A small robot's caster fork hangs from a ball bearing. One part must join the two; 10 are needed a year.
Datum: the fork's flat top, on the swivel axis; z up, mm.
1. A shielded bearing 683 (3 x 7 x 3) lies from z = 6.1 to 9.1. Only its outer ring turns with this part.
2. An M3 button-head screw, head 5.7 diameter and 1.65 high, points up through the bearing. A 0.8 shim lies between head and inner ring. Both are enclosed before the bearing goes in and must turn freely.
3. A 2 mm hex key reaches the screw from below along the axis.
4. The fork's top has a pocket of 5.3 diameter, 1.8 deep, and is glued on.
5. A fixed washer lies at z = 9.9.
6. Load 1 N down the axis. Lifting the robot must not pull the bearing out.

The bearing seat, the screw's room and the spigot share one axis, so the cap is turned from ABS bar in one chucking.

It is 10.5 mm in diameter and reaches z = 9.5, 0.4 mm below the fixed washer. The seat is 6.95 mm for the 7 mm outer ring, a light press. A 6.86 mm lip, 0.4 mm long, closes over the ring and keeps it in when the robot is lifted. A lead-in lets the ring snap past.

Below the seat the bore narrows to 6.2 mm. That leaves a ledge under the outer ring only and 0.25 mm all round the screw head. The bore is 3.6 mm deep there. Head and shim need 1.65 + 0.8 = 2.45 mm, so nothing rubs.

A 2.8 mm hole passes the hex key, which is 2.3 mm across its corners. At the bottom a 5 mm spigot, 1.5 mm long, centres the fork while the glue sets.

CAD program (build123d, mm):

```python
"""Caster cap."""

from build123d import *

KEY_HOLE = 2.8
BEARING_W = 3
CAP_D, CAP_L, CAP_CHAMFER = 10.5, 9.5, 0.5
CAP_SEAT_D, CAP_BORE, CAP_DEPTH, CAP_PILOT_D, CAP_PILOT_L = 6.95, 6.2, 7, 5, 1.5
CAP_LIP_D, CAP_LIP, CAP_LEAD = 6.86, 0.4, 0.25  # a lip closes over the bearing's outer ring


def turned(outline):
    """A solid of revolution about z from (radius, z) corners."""
    with BuildPart() as part:
        with BuildSketch(Plane.XZ):
            Polygon(*outline, align=None)
        revolve(axis=Axis.Z)
    return part.part


r, seat, bore, pilot, key, c = CAP_D / 2, CAP_SEAT_D / 2, CAP_BORE / 2, CAP_PILOT_D / 2, KEY_HOLE / 2, CAP_CHAMFER
lip, shoulder = CAP_LIP_D / 2, CAP_L - CAP_LIP - BEARING_W

result = turned([(key, -CAP_PILOT_L), (pilot, -CAP_PILOT_L), (pilot, 0), (r, 0), (r, CAP_L - c), (r - c, CAP_L), (lip + CAP_LEAD, CAP_L), (lip, CAP_L - CAP_LEAD),
               (seat, CAP_L - CAP_LIP), (seat, shoulder), (bore, shoulder), (bore, CAP_L - CAP_DEPTH), (key, CAP_L - CAP_DEPTH)])
```
